Each wheel pod of an airfield vehicle needs a coloured weather cap; 40 of this hand are wanted a year. Take the centre of the post that rises through it as datum, with x outboard, y towards the vehicle's end and z from the top of the light strip below. The post is 90 mm wide in x and 150 mm deep, and is already standing when the cap goes on, from the vehicle's end. Behind it lies a filler panel of the same width; on front pods this replaces the post. The pod spans x from -222 to 113 mm and y from -223 to 335 mm. Two 25 mm pillars, bonded under the cap at (-155, -160) and (25, 222), reach z = 49 mm and take the fixing screws. The acrylic strip must carry no load. Sun, rain and a 100 km/h wind act on it.

At 40 a year a large moulded cover suits thermoforming: one simple tool, 3 mm sheet, and ASA for its colour and toughness in sunlight. The tool lies inside and the cap lifts off it upwards, so the sides lean in by about 5 degrees and the outer edges are rounded to 10 mm.

The top lies at 52 mm, so its underside meets both pillars on flat ground. The skirt ends 3 mm above the light strip's nominal top, so that the screws load the pillars, not the acrylic. Cast acrylic 20 mm thick may be 2.4 mm over size, which leaves 0.6 mm for error in trimming the skirt. A gap of 0.5 mm would be 1.9 mm too small for such a strip, and the screws would pull the skirt down onto it.

A slot 98 mm wide is routed after forming, 4 mm clear of the post on each side and in front. It runs out through the back edge, so the cap slides on round the standing post. That cut would leave the middle floppy, so a sloped collar rises 20 mm above the top around it and stiffens the edge. The slot's corners have 11 mm radii, which the router leaves and which resist cracking.

The part in build123d (millimetres):

```python
"""Cap A. Here x counts from the vehicle's middle, y from the axle and z from the ground: the brief's datum lies at (565, -100, 748)."""

from functools import cache
from build123d import *

TOWER_TOP = 725
POD_T = 3
POD_TOP = TOWER_TOP + POD_T
STRIP_T = 20
STRIP_TOP = POD_TOP + STRIP_T
CAP_SKIRT = STRIP_TOP + 3  # the strip's cast acrylic may be 2.4 over size
CAP_TOP = 800
CAP_SLOT = 98
CAP_SLOT_R = 11
SHELL = 3
CAP = (
    ((520, -50, 760), 10, ("z", CAP_TOP), ("xz", (342, 748), (346, 790)), ("xz", (685, 748), (682, 780)), ("yz", (233, 748), (230, 785)), ("yz", (-336, 748), (-333, 785)),
     ((685, 186, 748), (640, 233, 748), (682, 184, 790)), ((342, 190, 748), (379, 233, 748), (345, 188, 790)), ((685, -292, 748), (643, -336, 748), (682, -290, 790)),
     ("xz", (683, 774), (635, 800)), ("yz", (231, 780), (180, 800)), ("yz", (-334, 784), (-300, 800)), ("z", 700)),
    ((565, -90, 790), 8, ("z", 820), ("xz", (503, 820), (478, 797)), ("xz", (622, 820), (660, 784)), ("yz", (5, 820), (45, 797)), ("yz", (-190, 820), (-240, 797)), ("z", 770)),  # collar
)
RECESS_EDGE = 4
POST_X = 565
POST_Y = -100
POST_DEPTH = 150
X, Y, Z = Vector(1, 0, 0), Vector(0, 1, 0), Vector(0, 0, 1)
CUT = Mode.SUBTRACT


def span(size, middle=0):
    return middle - size / 2, middle + size / 2


def outline(plane, points, radius=0):
    """A polygon on a plane, with its corners rounded."""
    turn = sum(a[0] * b[1] - a[1] * b[0] for a, b in zip(points, [*points[1:], points[0]]))
    with BuildSketch(plane) as sketch:
        Polygon(*(points if turn > 0 else points[::-1]), align=None)
        if radius:
            fillet(sketch.vertices(), radius)
    return sketch.sketch


def rounded(plane, x, y, radius):
    return outline(plane, [(x[0], y[0]), (x[1], y[0]), (x[1], y[1]), (x[0], y[1])], radius)


def facet_plane(facet, inside):
    """The plane of a facet, looking away from the point inside."""
    if isinstance(facet[0], str):
        axes, *spots = facet
        points = [Vector(*(dict(zip(axes, spot if isinstance(spot, tuple) else (spot,))).get(a, 0) for a in "xyz")) for spot in spots]
        points += [points[0] + way for a, way in zip("xyz", (X, Y, Z)) if a not in axes]
    else:
        points = [Vector(corner) for corner in facet]
    normal = (points[1] - points[0]).cross(points[2] - points[0]).normalized()
    return Plane(points[0], z_dir=normal if normal.dot(points[0] - Vector(inside)) > 0 else -normal)


@cache
def faceted(form, inset):
    """A block cut to its facets, with rounded edges, and set in all round."""
    inside, radius, *facets = form
    with BuildPart() as lump:
        with Locations(inside):
            Box(1800, 1800, 1800)
        for facet in facets:
            split(bisect_by=facet_plane(facet, inside).offset(-radius), keep=Keep.BOTTOM)
        offset(amount=radius - inset, kind=Kind.ARC)
    return lump.part


@cache
def shell_body(forms, inset, recesses=()):
    """The solid that a formed shell covers: its outside at inset 0, its tool at inset SHELL."""
    with BuildPart() as body:
        for form in forms:
            add(faceted(form, inset))
        for recess in recesses:
            add(faceted(recess, -inset), mode=CUT)
            face = min((f for f in body.faces().filter_by(Plane.XZ) if f.inner_wires() and f.normal_at().Y > 0), key=lambda f: -f.center().Y)
            mouth = min(face.inner_wires(), key=lambda w: (w.bounding_box().center() - Vector(recess[0])).length)
            fillet(mouth.edges(), RECESS_EDGE + SHELL - inset)
    return body.part


def formed(forms, recesses=()):
    add(shell_body(forms, 0, recesses))
    add(shell_body(forms, SHELL, recesses), mode=CUT)


def cap_slot():
    return span(CAP_SLOT, POST_X), (-420, POST_Y + POST_DEPTH / 2 + 4)


@cache
def make_cap_a():
    with BuildPart() as part:
        formed(CAP)
        split(bisect_by=Plane.XY.offset(CAP_SKIRT))
        extrude(rounded(Plane.XY.offset(CAP_SKIRT - 1), *cap_slot(), CAP_SLOT_R), 100, mode=CUT)
    return part.part


result = make_cap_a()
```
